When a sewer crawler dies in the pipe, its crew hauls it out by the cable. A 3 mm steel sling takes that pull past the electrical plug to the hull, and this part is the hull's end of it.

The hull's tail is aluminium, with a blind M6 x 1 thread 11 mm deep, square to the face. The plug's body is 29 mm across, and its axis lies 25.5 mm from the thread's. The sling must hook on and off by hand. The pull is up to 1,000 N, straight back from the tail. The part sits in sewage, grit and water for its whole life. Quantity: 60 a year.

At 1,000 N the part can be small, so it is one turned piece of stainless 316 with no weld or ring to corrode. The usual turning grade, 303, is wrong for sewage: the sulphur that makes 303 easy to turn also makes it pit, above all in the wet crevice round thread and neck, where nobody sees it. 316 is slower to turn, which matters little at 60 small pieces a year, and it yields at about 200 MPa, three times the stress in the neck.

The thread is 7 mm long, followed by a neck of 4.5 mm that lets the shoulder seat fully on the hull. The neck is the weakest section: 1000 / 15.9 = 63 MPa. The 12 mm shoulder steadies the eye if the sling pulls a little to one side, and it stays 5 mm clear of the plug.

Two flats leave a tongue 5 mm thick, which the sling's end can straddle and a spanner can hold. The 6 mm hole lies 12 mm from the hull, with 3 mm of metal beyond it. Tearing that out means shearing 2 x 3 x 5 mm, so about 33 MPa.

CAD program (build123d, mm):

```python
"""Tow eye, turned from stainless steel 316."""

from functools import cache
from build123d import *

DOWN = (Align.CENTER, Align.CENTER, Align.MAX)
X = Vector(1, 0, 0)
Z = Vector(0, 0, 1)
CUT, SIDES = Mode.SUBTRACT, (-1, 1)


def at(x, y, z, way=Z, x_dir=None):
    """A place whose z points along way."""
    return Location(Plane((x, y, z), x_dir=x_dir, z_dir=way))


def block(x0, x1, y0, y1, z0, z1, mode=Mode.ADD):
    with Locations(((x0 + x1) / 2, (y0 + y1) / 2, (z0 + z1) / 2)):
        Box(abs(x1 - x0), abs(y1 - y0), abs(z1 - z0), mode=mode)


def drilled(places, d, deep):
    with Locations(*places):
        Cylinder(d / 2, deep, align=DOWN, mode=CUT)


def rounded(points, r=0):
    """A polygon; a third number at a point is the radius there."""
    with BuildSketch() as s:
        with BuildLine():
            Polyline(*[p[:2] for p in points], close=True)
        make_face()
        for p in points:
            if radius := p[2] if len(p) > 2 else r:
                fillet(s.vertices().sort_by_distance((p[0], p[1], 0))[0], radius)
    face = s.sketch.face()
    return face if face.normal_at().Z > 0 else -face


def turned(start, outside, inside=(), edge=0.3):
    """A turned body along z from start. outside and inside list (diameter, z at which it ends); outer corners are chamfered."""
    def steps(rows):
        return [(d / 2, z) for (d, end), before in zip(rows, [start] + [z for _, z in rows]) for z in (before, end)]
    corners = [Vector(p) for p in steps(outside) + steps(list(inside) or [(0, outside[-1][1])])[::-1]]
    points = []
    for a, b, c in zip(corners[-1:] + corners, corners, corners[1:] + corners[:1]):
        if edge and b.X > 0 and (b - a).cross(c - b).Z > 0 and min((b - a).length, (c - b).length) > 2.6 * edge:
            points += [b + (a - b).normalized() * edge, b + (c - b).normalized() * edge]
        else:
            points.append(b)
    revolve(Plane.XZ * rounded([(p.X, p.Y) for p in points]), Axis.Z)


@cache
def make_tow_eye():
    with BuildPart() as p:
        turned(-9, [(6, -2), (4.5, 0), (12, 18)], edge=0.5)
        for s in SIDES:
            block(s * 2.5, s * 7, -7, 7, 5, 18, CUT)
        drilled([at(2.5, 0, 12, X)], 6, 5)
    return p.part


result = make_tow_eye()
```
